Two parallel shafts, 47 mm apart, must turn at equal speed in opposite senses, and this part sits on each of them. It passes 4.8 N m at about 635 rpm in a field robot's drive, inside a closed, greased case. Each shaft is 12 mm, with a 14.5 mm shoulder that the part rests against and a 4 x 4 x 14 mm DIN 6885 key lying 1 to 15 mm from that shoulder. Measured from the shoulder, the case leaves a 51 mm bore for the first 10 mm and a 28 mm bore up to 18 mm. One robot is built a year, so two are needed.

Equal speed at 47 mm centres gives two like gears of 47 teeth at module 1, so one drawing serves both shafts. The tooth force is 4.8/0.0235 = 204 N. On an 8 mm face that makes about 490 MPa on the flanks, so the gear is hobbed from 42CrMo4 and its teeth are induction-hardened. The bore is ground afterwards.

The key needs more length than the teeth do. A 22 mm hub makes the gear 16 mm long, which covers the whole key, and leaves 3.2 mm of wall over the 1.8 mm deep keyway. The key's straight 10 mm bears 800 N on 1.5 mm of height, or 53 MPa.

An M4 set screw in the hub, opposite the key, only keeps the gear against its shoulder; it carries no torque.

The part in CadQuery (millimetres):

```python
"""Spur gear. The key carries the torque; the set screw opposite only keeps the gear against its shoulder.
The shaft's shoulder is at z = 11, and the hub points away from it, to -Z."""

import math
import cadquery as cq

LEAD = 0.5  # lead-in chamfers
B6801 = (12, 21, 5, 14.9)
MODULE = 1
SPUR_TEETH, SPUR_FROM, SPUR_TO, SPUR_HUB_D, SPUR_HUB_FROM, SPUR_SCREW_Z = 47, 3, 11, 22, -5, -1  # both gears are alike
CENTRE_SHAFT = B6801[0]
KEY = 4
KEYWAY = 1.8


def polar(r, degrees):
    return r * math.cos(math.radians(degrees)), r * math.sin(math.radians(degrees))


def spur_teeth(teeth, start, end):
    """Involute gaps, the first on +X."""
    pitch_r, pressure = MODULE * teeth / 2, math.radians(20)
    base, root = pitch_r * math.cos(pressure), pitch_r - 1.25 * MODULE
    flank = []
    for r in (max(base, root), pitch_r - 0.5 * MODULE, pitch_r, pitch_r + 0.5 * MODULE, pitch_r + 1.1 * MODULE):
        roll = math.acos(base / r)
        flank.append(polar(r, math.degrees((math.pi * MODULE / 4 + 0.04) / pitch_r - math.tan(pressure) + pressure + math.tan(roll) - roll)))
    opposite = [(x, -y) for x, y in reversed(flank)]
    gap = (
        cq.Workplane("XY", origin=(0, 0, start))
        .moveTo(*flank[0])
        .spline(flank[1:], includeCurrent=True)
        .lineTo(*opposite[0])
        .spline(opposite[1:], includeCurrent=True)
    )
    if base > root:
        gap = gap.lineTo(root, -flank[0][1]).lineTo(root, flank[0][1])
    gap = gap.close().extrude(end - start).val()
    return cq.Workplane("XY").polarArray(0, 0, 360, teeth).eachpoint(lambda loc: gap.moved(loc))


SPUR_R = MODULE * (SPUR_TEETH / 2 + 1)
SPUR_PROFILE = [(CENTRE_SHAFT / 2, SPUR_HUB_FROM), (SPUR_HUB_D / 2 - LEAD, SPUR_HUB_FROM), (SPUR_HUB_D / 2, SPUR_HUB_FROM + LEAD), (SPUR_HUB_D / 2, SPUR_FROM - 2 * LEAD),
                (SPUR_HUB_D / 2 + 2 * LEAD, SPUR_FROM), (SPUR_R, SPUR_FROM), (SPUR_R, SPUR_TO), (CENTRE_SHAFT / 2 + LEAD, SPUR_TO), (CENTRE_SHAFT / 2, SPUR_TO - LEAD)]

keyway = cq.Workplane("XY", origin=(0, 0, SPUR_HUB_FROM)).box(
    CENTRE_SHAFT / 2 + KEYWAY, KEY, SPUR_TO - SPUR_HUB_FROM, centered=(False, True, False)
)
screw_hole = cq.Workplane("YZ", origin=(0, 0, SPUR_SCREW_Z)).circle(4 / 2).extrude(-SPUR_HUB_D)

gear = (
    cq.Workplane("XZ")
    .polyline(SPUR_PROFILE)
    .close()
    .revolve(360, (0, 0, 0), (0, 1, 0))
    .cut(spur_teeth(SPUR_TEETH, SPUR_FROM, SPUR_TO))
    .cut(keyway)
    .cut(screw_hole)
)

result = gear
```
